The outer arm of a spraying drone runs from the fold joint to the motor pod, 348 mm from the joint's butt face to the motor's axis. Six per drone make 720 a year.

At the joint it enters a 30.3 mm socket whose floor is 13 mm and mouth 41 mm beyond the butt face. It is glued in there, and two 3.2 mm rivets secure it at 27 mm, one on each side. At the pod it enters a 30.2 mm clamp, from 90 to 43 mm short of the motor's axis. There an M3 screw from above, 76 mm short of the axis, fixes its angle, and a 7 mm hole in the pod's underside at 55 mm must stay open for water and leads.

Inside lie motor leads in loose turns about 23 mm across. The rotor lifts with up to 118 N. The arm is knocked in vans and washed daily.

Between the two floors there is room for 292 mm of tube, and the seats fix 30 mm outside. What remains is wall and alloy.

With a 1 mm wall, the stress at the socket's mouth is 118 × 307 / 639 = 57 MPa, and the tube bends about 1.7 mm up to the motor. A 2 mm wall would add 69 g to every arm for strength that flight doesn't need. Knocks in the van are the harder case, so the alloy is 7075 rather than a softer one. The 28 mm bore leaves the coiled leads loose.

The tube is sawn square and drilled, then black anodised. The 3.3 mm rivet holes lie at the sides, where lift stresses the tube least. On top is a 3.1 mm hole for the tip of the angle screw, and underneath a 7 mm hole that matches the pod's drain.

CAD program (FreeCAD, mm):

```python
"""Outer tube. x runs toward the motor from the tube's end in the joint, 13 mm beyond the butt face; z points up."""

import FreeCAD as App
import Part
from FreeCAD import Vector

MOTOR_R = 702
FOLD_R = 354  # butt faces of the fold joints
TUBE_D = 30
TUBE_WALL = 1
KEY_HOLE = 3.1
TONGUE_FLOOR = 13
TONGUE_RIVET_AT = 27
RIVET_HOLE = 3.3
CLAMP_FLOOR = -43
POD_KEY_X = -76  # the screw that sets the thrust axis upright
DRAIN_X = -55
DRAIN_D = 7

X = Vector(1, 0, 0)
Y = Vector(0, 1, 0)
UP = Vector(0, 0, 1)
DOWN = Vector(0, 0, -1)


def tube(d, wall, length):
    outside = Part.makeCylinder(d / 2, length, Vector(0, 0, 0), X)
    bore = Part.makeCylinder(d / 2 - wall, length, Vector(0, 0, 0), X)
    return outside.cut(bore)


OUTER_L = MOTOR_R + CLAMP_FLOOR - FOLD_R - TONGUE_FLOOR


def rivet_holes(x):
    """Through both sides of the tube."""
    return Part.makeCylinder(RIVET_HOLE / 2, 2 * TUBE_D, Vector(x, -TUBE_D, 0), Y)


part = tube(TUBE_D, TUBE_WALL, OUTER_L)
part = part.cut(rivet_holes(TONGUE_RIVET_AT - TONGUE_FLOOR))
key_hole = Part.makeCylinder(KEY_HOLE / 2, TUBE_D, Vector(OUTER_L + POD_KEY_X - CLAMP_FLOOR, 0, 0), UP)
part = part.cut(key_hole)
drain = Part.makeCylinder(DRAIN_D / 2, TUBE_D, Vector(OUTER_L + DRAIN_X - CLAMP_FLOOR, 0, 0), DOWN)
part = part.cut(drain)  # drains the arm, and lets an atomizer's leads out

result = part
Part.show(result)
```
